Closing the back of a cleaning robot's frame is this part's job, and it also holds two distance sensors and two rubber buffers. Heights are from the floor, widths from the centreline. The steel frame plate lies between 262 and 268 mm and ends in a straight rear edge, 200 to each side, where the side covers meet it. The sensors sit at 116 to each side, 236 high, in oval holes 42 x 22 mm; their rubber lips hold behind panels up to 3.2 thick. The buffers have M6 studs at 172 to each side, 238 high, and take 540 N each when the robot backs into a ledge at their height. A moving suction hose needs free space up to 235 high and 50 to each side. A hand must reach a switch from below, so nothing hangs lower than 200. We build 120 robots a year.

Everything here lies in one plane, so a flat laser-cut plate is enough. I take 3 mm S235, which the sensors' lips can grip and which welds to the frame plate's edge.

The plate is 400 wide and runs from 207 to 266 high. That leaves the hand its way below, and 4 mm of overlap on the frame's edge for the weld. A notch with slanted sides rises to 240 in the middle for the hose. It leaves 26 mm of plate above it, and its corners have a radius of 30.

A buffer's 540 N act 24 mm below the frame plate, which is 13 N m. Spread over about 60 mm of the 3 mm plate, that gives 144 MPa, so it stays below yield. The buffers' holes are 6.6 mm. Powder coating goes on with the welded frame.

CAD program (CadQuery, mm):

```python
"""Rear apron."""

import cadquery as cq

CLEAR = {3: 3.4, 4: 4.5, 5: 5.5, 6: 6.6, 8: 9, 10: 11}  # clearance holes

APRON = [(-523, 262), (-425, 262, 10), (-372, 282, 10), (-200, 282, 13), (-174, 288, 10), (146, 288, 10), (204, 200)]  # the inside of a side cover, in plan; this plate starts at its last corner
APRON_HEM = 207
APRON_TOP, SONAR_Z = 266, 236
BUFFERS = [(s * 172, SONAR_Z + 2) for s in (-1, 1)]
REAR_SONARS = [(s * 116, SONAR_Z) for s in (-1, 1)]

x, y = APRON[-1]
plane = cq.Workplane("YZ", origin=(x, 0, 0))

# room for the suction hose
hose = (
    plane.polyline([(88, 195), (56, 240), (-56, 240), (-88, 195)])
    .close()
    .extrude(3)
    .edges("|X and >Z")
    .fillet(30)
)

sonars = plane.pushPoints(REAR_SONARS).rect(42, 22).extrude(3).edges("|X").fillet(10.5)

apron = (
    plane.center(0, (APRON_HEM + APRON_TOP) / 2)
    .rect(2 * y, APRON_TOP - APRON_HEM)
    .extrude(3)
    .cut(hose)
    .cut(plane.pushPoints(BUFFERS).circle(CLEAR[6] / 2).extrude(3))
    .cut(sonars)
)

result = apron
```
